In each pole of an outdoor 40.5 kV vacuum breaker, a glass-fibre rod works the moving contact. This fitting joins the rod's upper end to the interrupter's copper stem.

- Rod: 32 mm diameter, with a tenon M24 x 2, 40 mm long, whose first 4 mm are run-out. Its shoulder is z = 0. Its silicone jacket, 38 mm across, ends there too.
- Stem: end face at z = 68 mm, tapped M16, 32 mm deep. An 8 mm lock nut bears on that face. The distance must be adjustable by 2 mm either way.
- Load: 2.9 kN of thrust when closed, and a jerk of tension at each of 10,000 openings.
- It moves with the contact, so weight costs opening speed.
- Room: two copper links pass its upper end, 44 mm apart.
- It is live, in dry air at -30 to +40 °C.
- 900 are needed a year.

Weight decides the material. In 7075 aluminium the cap weighs 0.12 kg; in steel it would be 0.35 kg, all of it to be accelerated at each opening. At 900 a year it is turned from bar, with the stud in one piece with the body, so there is no extra joint to loosen.

The body is 38 mm across. That matches the jacket, clears the links by 3 mm a side and leaves 7 mm of wall round the M24 socket. The socket is 47 mm deep, so 7 mm remain beyond the tenon for surplus adhesive. Its mouth is opened to 25 mm for 7 mm, which clears the tenon's run-out and lets the shoulder seat.

The M16 stud is 40 mm long and enters the stem by 26 mm. Its thread starts 4 mm above the body, 2 mm below the lock nut, which gives the adjustment. The stud is the weakest section: 2,900 N / 157 mm² = 18 MPa, which leaves a wide margin for the opening jerk. The edges of the body's two ends are rounded to 3 mm, as sharp live edges raise the field.

Two milled flats 32 mm across, from z = 10 to 25 mm, let a spanner hold the cap while the lock nut is tightened. A round, smooth body could be held only by the rod, and the glued joint would then be loaded in the direction that unscrews it. The flats lie in a turned groove 35 mm across, so the lathe rounds the edges above and below them, to 1 mm. They leave 4 mm of wall round the socket.

The model, in FreeCAD:

```python
"""Rod cap. Its mouth is z = 0. Its stud screws into the moving stem, and is set there to the pole's measured height."""

import FreeCAD as App
import Part
from FreeCAD import Vector

ROD_THREAD = 24
ROD_SOCKET_L = 47
ROD_MOUTH_D, ROD_MOUTH_L = 25, 7  # clears the run-out of the tenon's thread
ROD_CAP_D, ROD_CAP_H, ROD_STUD_L = 38, 54, 40
ROD_CAP_FLATS, ROD_CAP_FLATS_Z, ROD_CAP_GROOVE_D = 32, (10, 25), 35  # for the spanner that holds the cap against its lock nut


def boss(d, z0, z1):
    return Part.makeCylinder(d / 2, z1 - z0, Vector(0, 0, z0))


cap = boss(ROD_CAP_D, 0, ROD_CAP_H)
cap = cap.makeFillet(3, [e for e in cap.Edges if isinstance(e.Curve, Part.Circle)])

# the flats lie in a turned groove, so that the lathe rounds the edges above and below them
low, high = ROD_CAP_FLATS_Z
slab = Part.makeBox(ROD_CAP_FLATS, ROD_CAP_D, ROD_CAP_H, Vector(-ROD_CAP_FLATS / 2, -ROD_CAP_D / 2, 0))
neck = boss(ROD_CAP_GROOVE_D, low, high).common(slab)
cap = cap.cut(boss(ROD_CAP_D + 2, low, high).cut(neck))
rims = [e for e in cap.Edges if isinstance(e.Curve, Part.Circle) and e.Curve.Radius > ROD_CAP_GROOVE_D / 2 + 0.1 and round(e.Curve.Center.z) in ROD_CAP_FLATS_Z]
cap = cap.makeFillet(1, rims)

stud = boss(16, ROD_CAP_H, ROD_CAP_H + ROD_STUD_L)
top = [e for e in stud.Edges if e.BoundBox.ZMin > ROD_CAP_H + ROD_STUD_L - 0.01]
stud = stud.makeChamfer(1, top)

cap = cap.fuse(stud)
cap = cap.cut(boss(ROD_THREAD, 0, ROD_SOCKET_L))
cap = cap.cut(boss(ROD_MOUTH_D, 0, ROD_MOUTH_L))

result = cap.removeSplitter()
Part.show(result)
```
